Two lithium cells keep the robot's position counts while power is off. They lie side by side on a flat steel panel inside the base, and must not shift when the arm brakes hard or hits a stop. Please design what holds them.

Datum is the panel's face, at the middle of the pair. Each cell is 14.5 mm in diameter, 50.5 mm long and 19 g, in an insulating sleeve, with its leads leaving one end at the centre. The pair is 29.1 mm wide. The panel has four M3 threads, 40 mm apart across the cells and 44 mm along them. A self-adhesive foam pad, 25 x 40 x 5 mm, goes between your piece and the cells, and should be squeezed by about a third. The place is dry and dusty. Cells are changed every few years. We need 400 a year.

The cells are light, so thin sheet is enough: 0.8 mm stainless 304, laser-cut and folded into a hat, with no coating to chip near the cells.

The hat is 30 mm wide inside, which leaves 0.45 mm on each side of the pair. Its roof stands 17.8 mm above the panel. Above a 14.5 mm cell that leaves 3.3 mm for the 5 mm foam, a squeeze of 34 %. The feet lie flat on the panel, so tightening the screws can't change that squeeze.

Foam alone would let the cells creep lengthwise. A tab 8 mm wide folds down at each end, 0.65 mm from the cells. It stands on the middle line and so catches both of them. It ends 7.8 mm above the panel and covers only the inner 4 mm of each cell, which leaves the leads free at the centres.

The part in OpenSCAD (millimetres):

```openscad
// Cell clamp. A hat that is screwed flat to the panel and squeezes its foam pad on the cells by a third

$fn = 96;
eps = 0.01;

CLEARANCE = 3.4;  // M3

function corners(length, width) = [for (p = [[1, -1], [1, 1], [-1, 1], [-1, -1]]) [p.x * length / 2, p.y * width / 2]];

PANEL_HOLES = corners(40, 44);
CELL_D = 14.5;
// a tab before each end of the cells
TAB_AT = 25.9;
TAB_WIDTH = 8;
TAB_DROP = 10;
CLAMP_SHEET = 0.8;
CLAMP_HEIGHT = CELL_D + 3.3;
CLAMP_SPAN = 30;
CLAMP_SIZE = [48, 50];

t = CLAMP_SHEET;
half = CLAMP_SPAN / 2;
end = CLAMP_SIZE.x / 2;
top = CLAMP_HEIGHT;
tip = CLAMP_HEIGHT - TAB_DROP;

// Points of an arc about [x, y], between two angles
function arc(x, y, r, from, to, n = $fn / 4) =
    [for (i = [0:n]) let (a = from + (to - from) * i / n) [x + r * cos(a), y + r * sin(a)]];

// Closes a right half with its mirror image
module symmetric(right) {
    polygon(concat(right, [for (i = [len(right) - 1:-1:0]) [-right[i].x, right[i].y]]));
}

// Every bend has radius t inside and 2 * t outside
module hat() {
    symmetric(concat(
        arc(half - t, top - t, t, 90, 0),
        arc(half + 2 * t, 2 * t, 2 * t, 180, 270),
        [[end, 0], [end, t]],
        arc(half + 2 * t, 2 * t, t, 270, 180),
        arc(half - t, top - t, 2 * t, 0, 90)
    ));
}

module tabs() {
    symmetric(concat(
        arc(TAB_AT - t, top - t, t, 90, 0),
        [[TAB_AT, tip], [TAB_AT + t, tip]],
        arc(TAB_AT - t, top - t, 2 * t, 0, 90)
    ));
}

module clamp() {
    difference() {
        union() {
            rotate([90, 0, 0])
                linear_extrude(CLAMP_SIZE.y, center = true)
                    hat();
            rotate([90, 0, 90])
                linear_extrude(TAB_WIDTH, center = true)
                    tabs();
        }
        for (p = PANEL_HOLES)
            translate([p.x, p.y, -eps])
                cylinder(d = CLEARANCE, h = t + 2 * eps);
    }
}

clamp();
```
